Each end of a robot's forearm has to be closed against dust and held in shape. The forearm is a steel tube, 150 mm wide and 100 mm high with a 5 mm wall and 10 mm corner radii, sawn square. At the outer end a vertical 108 mm bore for the wrist drive breaks through top and bottom, only 8 mm from the saw cut, and the drive twists the tube there with up to 300 N m. The drive's pad, 140 mm square, is welded flat under the tube afterwards and reaches 8 mm past the cut. At the other end the elbow axis lies 68 mm inside the cut. The arm moves near people, so its upright corners shouldn't be sharp. At two per robot, 300 are needed a year.

With only 8 mm of wall left beyond the wrist bore, the tube's end could spread and twist. A solid plate welded across it ties all four walls together, which a thin cap would do poorly. The plate is S235, like the tube, and 15 mm thick.

Its outline repeats the tube's 150 × 100 mm section with 10 mm corners, so it lines up by eye for welding. At the outer end the weld underneath has to be ground flush, so that the drive's pad lies flat on it. The two upright edges have 11 mm chamfers on the outer face. With their edges rounded, they leave 3.6 mm of straight side next to the tube for the weld. At the elbow end they also bring the swept corner radius from 112 down to 105 mm.

Laser cutting gives the outline, and one simple milling set-up gives the chamfers. That alone would leave the plate too sharp to move near people: the edges round the outer face and the chamfers would be unbroken, and the chamfers cut away the rounded corners there, which would leave four points. These edges and points are therefore dressed by hand to a 1 mm radius before painting. The same plate fits both ends.

The model, in build123d:

```python
"""Forearm nose, lying flat: the face on the saw cut is z = 0, the outer face is up, and y is upright on the robot."""

from build123d import *

TUBE_W, TUBE_H, TUBE_R = 150, 100, 10
NOSE_T, NOSE_CHAMFER, NOSE_ROUND = 15, 11, 1


def profile(points):
    """A face in the XZ plane: here the triangle that is cut away for a chamfer."""
    return Face(Wire.make_polygon([(x, 0, z) for x, z in points]))


edge = TUBE_W / 2
with BuildPart() as nose:
    with BuildSketch():
        RectangleRounded(TUBE_W, TUBE_H, TUBE_R)
    extrude(amount=NOSE_T)
    for s in (-1, 1):
        extrude(profile([(s * edge, NOSE_T - NOSE_CHAMFER), (s * edge, NOSE_T), (s * (edge - NOSE_CHAMFER), NOSE_T)]), amount=TUBE_H, both=True, mode=Mode.SUBTRACT)
    free = nose.edges().filter_by(lambda e: e.bounding_box().min.Z > 1)  # those round the outer face and the chamfers
    fillet(free, NOSE_ROUND)  # dressed by hand, as the arm moves near people

result = nose.part
```
